- Mounts a servo motor on a robot's elbow housing and lets its toothed belt be tightened.
- Datum: the motor's axis at mid-travel; y points along the direction of tightening.
- Motor: 60 mm square flange, 6.5 thick; pilot 50 × 3; four 5.5 mm holes on a 70 circle at 45°, with M5 × 12 screws.
- Housing: flat land 72 × 108, from x −32.5 to 39.5 and y −54 to 54, four M5 threads at x ±20, y ±38, and a 58 mm opening for the pulley.
- Travel wanted: 3 mm each way.
- The belt pulls with up to 300 N.
- The screws that lock the travel must be reachable with the motor in place.
- 400 a year.

The motor's own holes can't give the travel, so it bolts to a plate that slides on the housing. The plate is 64 × 94 mm, laser-cut from S235.

Four slots, 5.5 wide and 11.5 long, lie over the housing's threads and give 3 mm each way. The locking screws' heads begin 33.7 mm from the axis, and the motor's flange ends at 33 when it is pushed fully over. So a key always reaches them.

The motor's screws go into threads in the plate. A 12 mm screw passes the 6.5 mm flange and enters 5.5, so with 6 mm of plate it doesn't touch the housing. The hole for the pilot is 50.3 mm; a close fit isn't needed, because the belt's tension sets the position.

Friction under four M5 screws holds several kilonewtons, far above the belt's 300 N.

The part in CadQuery (millimetres):

```python
"""J4 motor plate."""

import cadquery as cq

CLEAR = {3: 3.4, 4: 4.5, 5: 5.5, 6: 6.6, 8: 9, 10: 11, 12: 13.5, 16: 18}

SERVO_60_PILOT = 50
SERVO_60_PCD = 70
SERVO_60_SCREW = 5

BELT_TRAVEL = 6
thickness = 6

result = (
    cq.Workplane("XY")
    .box(64, 94, thickness, centered=(True, True, False))
    .edges("|Z")
    .fillet(6)
    .faces(">Z")
    .workplane(origin=(0, 0, thickness))
    .hole(SERVO_60_PILOT + 0.3)
    .rarray(40, 76, 2, 2)
    .slot2D(CLEAR[5] + BELT_TRAVEL, CLEAR[5], 90)
    .cutThruAll()
    .polarArray(SERVO_60_PCD / 2, 45, 360, 4)
    .hole(SERVO_60_SCREW)
)
```
